Warmed by a heater beside it, this strip has to turn motor current into travel in a three-pole overload relay, at 0.02 mm/K and up to about 230 °C, against as much as 3 N at its tip. It is riveted to the left face of a brass plate with two 1.6 mm rivets, 3 and 6.4 mm forward of the plate's rear edge, 1.8 mm above and below the centre line, and a welded pin begins 10.4 mm forward; 41 mm behind that edge the tip works two plastic bars 1.6 mm thick, whose spines start 3.5 mm above and below the centre line. It bends to the right between two legs 11.4 mm apart, needs 4.2 mm of free movement at the bars, and meets a wall 2.15 mm to the right of the plate's left face; the yearly need is 150,000.

At 1.2 mm thick the strip moves 14.3×10⁻⁶ × 41² / 1.2 = 0.02 mm/K at the bars. A thinner one would move farther per kelvin, but its flex under load grows with the cube of the thickness ratio. It is stamped from clad bimetal strip and stabilised at 280 °C, above its working heat.

A straight strip would have only 2.15 mm before the wall. A 3.5° bend at the root sets the cold tip back by 41 × tan 3.5° = 2.5 mm, which makes about 4.7 mm for the 4.2 mm needed.

The body is 10 mm wide and passes between the legs with 0.7 mm on each side. The last 4.5 mm narrows to 4 mm, so the tip stays 1.5 mm from each bar's spine.

The two rivet holes are staggered, so the strip can't be fitted with its active side the wrong way round. At the first hole 3 N gives 3 × 44 / (8.3 × 1.2² / 6) = 66 MPa.

The part in OpenSCAD (millimetres):

```openscad
// Bimetal. Nickel-chromium iron on 36% nickel iron: 0.02 mm a kelvin; it trips at 1.5 to 3.4 mm of free bend, as the relay's current dial is set.
// Air at 60 C adds 0.8, and the tip has 4.7 of room

$fn = 96;

BIMETAL_T = 1.2;
BIMETAL_R = 3;
BIMETAL_W = 10;
BIMETAL_LAP = 9.5;
BIMETAL_L = 38.5;
TIP_W = 4;
TIP_L = 4.5;
LEAN = 3.5;
POLE_RIVET_D = 1.6;
POLE_RIVETS = [[-3, 1.8], [-6.4, -1.8]];
CORNER_R = 0.6;
OVERLAP = 2;  // of the two blanks, across the bend
eps = 0.01;

function step(start, length, angle) = start + length * [cos(angle), sin(angle)];

// The section of the strip, bent with that inside radius, a little long at both ends.
module band(thickness, radius) {
    middle = radius + thickness / 2;
    centre = [-middle, -middle * tan(LEAN / 2)];
    end = step([0, 0], BIMETAL_L + TIP_L + eps, 90 + LEAN);
    polygon(concat(
        [[thickness / 2, -BIMETAL_LAP - eps]],
        [for (i = [0:4]) step(centre, radius + thickness, LEAN * i / 4)],
        [step(end, thickness / 2, LEAN), step(end, -thickness / 2, LEAN)],
        [for (i = [4:-1:0]) step(centre, radius, LEAN * i / 4)],
        [[-thickness / 2, -BIMETAL_LAP - eps]]
    ));
}

// Rounds the outer and inner corners of an outline.
module rounded(r) {
    offset(r = r) offset(r = -2 * r) offset(delta = r) children();
}

// Stands an outline, drawn along and across the strip, on edge.
module blank() {
    rotate([90, 0, 90])
        linear_extrude(2 * BIMETAL_T, center = true)
            rounded(CORNER_R) children();
}

module lap_blank() {
    blank()
        translate([-BIMETAL_LAP, -BIMETAL_W / 2])
            square([BIMETAL_LAP + OVERLAP, BIMETAL_W]);
}

module tip_blank() {
    rotate([0, 0, LEAN]) blank() {
        translate([-OVERLAP, -BIMETAL_W / 2])
            square([OVERLAP + BIMETAL_L, BIMETAL_W]);
        translate([0, -TIP_W / 2])
            square([BIMETAL_L + TIP_L, TIP_W]);
    }
}

difference() {
    intersection() {
        linear_extrude(BIMETAL_W + 2 * eps, center = true)
            band(BIMETAL_T, BIMETAL_R);
        union() {
            lap_blank();
            tip_blank();
        }
    }
    for (at = POLE_RIVETS)
        translate([0, at[0], at[1]])
            rotate([0, 90, 0])
                cylinder(d = POLE_RIVET_D + 0.1, h = 2 * BIMETAL_T, center = true);
}
```
